A leaf blower's fan unit, about half a kilogram and turning at 25,000 rpm, must sit firmly in its housing without passing on its buzz. Its round shell is about 94 to 95 mm across, and at each of two places a housing rib 1.4 mm thick surrounds it with a gap of 1.65 mm; the rib's middle lies 1.35 mm from the end of the free surface. Three lugs, equally spaced, leave arcs of about 110° between them. The pads that fill the gap, six to a machine and so 360,000 a year, have to stay in place while the unit is laid in from the side, and see damp air and some warmth.

At 360,000 a year the pad should cost almost nothing, so I avoid a mould for it. It is a plain strip, die-cut from self-adhesive EPDM sheet, which stands damp and warmth. The adhesive holds it while the unit is laid in.

Sheet 2 mm thick fills the 1.65 mm gap with 0.35 mm of squeeze, about 17%. That takes up scatter in both mouldings and still leaves the rubber soft enough to damp.

The strip covers 100°, so it clears the lugs by a few degrees at each end and is 82 mm long on the shell. It is 6 mm wide, although the rib is only 1.4 mm, which gives the adhesive some area. One curve serves both places, since rubber follows the small difference in diameter.

CAD program (CadQuery, mm):

```python
"""Cushion. A rubber strip, stuck on between two lugs of the carrier."""

import cadquery as cq


def bar(x0, x1, y0, y1):
    return [(x0, y0), (x1, y0), (x1, y1), (x0, y1)]


MOUTH = -135
JOINT = -81
DUCT_R = 47.5
FLANGE_T = 2.5
CUSHION_L = 6
CUSHION_T = 2
CUSHION_ARC = 100
CUSHIONS = [(MOUTH + FLANGE_T + 0.1, DUCT_R - 0.04), (JOINT - CUSHION_L - 0.1, DUCT_R - 0.46)]  # where they begin, and the duct's radius there


def turned(outline, arc=360):
    """A profile of (radius, z) revolved about z."""
    return cq.Workplane("XZ").polyline(outline).close().revolve(arc, (0, 0, 0), (0, 1, 0))


radius = CUSHIONS[1][1]

result = turned(bar(radius, radius + CUSHION_T, 0, CUSHION_L), CUSHION_ARC)
```
